Each driven wheel of a small robot turns on a fixed axle, which lies in a saddle on the underside of an aluminium suspension arm. This part holds the axle there and keeps it from turning.

- Axle: 15 mm in diameter, with a flat on its underside, 6.5 mm below the axle's centre and 20.3 mm long.
- Arm: 22 mm wide. Its lower face is 6.0 mm below the axle's centre, runs from 31 mm ahead of the axle, where the arm turns down with an inside radius of 7 mm, to 24 mm behind it, and has two M5 threads, 15 mm ahead of and behind the axle.
- Motor torque on the axle: 8 N m at peak, both ways.
- The wheel must come off from below with hand tools.
- Dry indoor use; 4,000 a year.

A plain bar does this job: bright flat steel of 20 × 8 mm, sawn to 46 mm, drilled 5.5 mm twice and zinc plated. It needs no milling, because the stock's own face bears on the axle's flat.

The bar's 20 mm width enters the 20.3 mm flat, so it also fixes the axle endways. It touches the axle 0.5 mm before it would reach the arm, so all the screw force goes into the axle.

The flat is 7.4 mm wide. To turn, the axle must lift the bar over half of that: 8,000 / 3.7 = 2.2 kN. Two screws at 3 kN each give 6 kN. They bend the bar by 3,000 × 13.1 = 39 N m, which is 185 MPa in its 8 mm thickness, under the steel's 235. The tightening torque must therefore be controlled: 0.2 × 5 mm × 3 kN = 3 N m. If the screw force strays by a quarter, the axle still gets 4.5 kN at the least, and the bar 230 MPa at the most.

CAD program (FreeCAD, mm):

```python
"""Axle clamp. x runs along the axle; the upper face, z = 8, bears on its flat, so the origin lies 14.5 below the axle's centre."""

import FreeCAD as App
import Part
from FreeCAD import Vector

CLEAR = {3: 3.4, 4: 4.5, 5: 5.5, 6: 6.6}  # ISO 273 medium
CLAMP_PITCH = 30
CLAMP_W = 20
CLAMP_L = 46
CLAMP_T = 8
SIDES = (-1, 1)


def holes(points, diameter, depth):
    """Holes that reach depth to both sides of the XY plane."""
    return [Part.makeCylinder(diameter / 2, 2 * depth, Vector(x, y, -depth)) for x, y in points]


part = Part.makeBox(CLAMP_W, CLAMP_L, CLAMP_T, Vector(-CLAMP_W / 2, -CLAMP_L / 2, 0))
part = part.cut(holes([(0, s * CLAMP_PITCH / 2) for s in SIDES], CLEAR[5], CLAMP_T))

result = part
Part.show(result)
```
